- This ring nut clamps two tapered bearings on a gearbox's output shaft, and an oil seal runs on it.
- Datum: the shaft's front shoulder, z = 0, with z into the gearbox.
- Shaft: thread M26 x 1 from z = 0.6 to 6, then a ground seat of 28.025 from z = 8.4.
- Front bearing's inner ring: face at z = 10.5, 38 across.
- Seal: 40 x 52 x 7, from z = 2.5 to 9.5, pushed on from the front after the nut.
- A customer's hub stops on the shoulder and must never touch the nut, even with bearings at their widest.
- Tightening: 90 N·m, from the front only.
- Speed 600 rpm; oil behind the seal, coolant mist in front.
- 3,000 a year.

The seal needs a hard, round track that runs true with the shaft, and a thread alone can't centre it. So the nut has a ground pilot of 28.05 behind its thread, which sits on the shaft's 28.025 seat. Track, pilot and clamping face are ground in one holding. Thread locker on thread and pilot keeps the nut from working loose, and the oil from creeping out beneath it.

It is turned from tempered 42CrMo4 bar, and only the rim is induction hardened. The rim is 40 across, with a cone from 36.8 in front that opens the seal's lips as they slide on.

At 10 mm long, the nut ends 0.5 behind the shoulder, which leaves room for wide bearings. Four pin holes, 3 across and 4 deep on a 31 mm circle, take the spanner from the front. At 90 N·m each carries 90 / (4 x 0.0155) = 1,450 N, or 121 MPa on its side.

The model, in CadQuery:

```python
"""Preload nut; z = 0 is its front face, 0.5 behind the shaft's shoulder, and z rises into the gearbox."""

import math
import cadquery as cq

TAPER_BEARING = (28, 52, 16)
CONE_SEAT_D = TAPER_BEARING[0] + 0.025
OUT_SEAL = (40, 52, 7)  # DIN 3760
NUT_THREAD = 26
NUT_THREAD_L = 6.5
NUT_PILOT_D = CONE_SEAT_D + 0.025
NUT_L = 10
NUT_PCD = 31
NUT_HOLE_D = 3
NUT_HOLE_DEPTH = 4
NUT_OUTSIDE = [(OUT_SEAL[0] - 3.2, 0), (OUT_SEAL[0], 2.6), (OUT_SEAL[0], NUT_L - 0.5), (OUT_SEAL[0] - 1, NUT_L)]
NUT_PILOT = [(NUT_PILOT_D, NUT_THREAD_L), (NUT_PILOT_D, NUT_L - 0.3), (NUT_PILOT_D + 0.6, NUT_L)]
NUT_BORE = [(NUT_THREAD + 0.4, 0), (NUT_THREAD, 0.2), (NUT_THREAD, NUT_THREAD_L), *NUT_PILOT]


def slope(degrees):
    return math.tan(math.radians(degrees))


def turned(outside, bore):
    """A round piece about z, from the (diameter, z) points of its half section."""
    points = [(d / 2, z) for d, z in [*outside, *bore[::-1]]]
    return cq.Workplane("XZ").polyline(points).close().revolve(360, (0, 0), (0, 1))


def drilled(d, depth, point=140):
    """A blind hole from z = 0 upward, with the drill's point."""
    return turned([(d, 0), (d, depth)], [(0, 0), (0, depth + d / 2 / slope(point / 2))])


hole = drilled(NUT_HOLE_D, NUT_HOLE_DEPTH).val()
holes = cq.Workplane("XY").polarArray(NUT_PCD / 2, 0, 360, 4).eachpoint(lambda loc: hole.moved(loc))

nut = turned(NUT_OUTSIDE, NUT_BORE).cut(holes)

result = nut
```
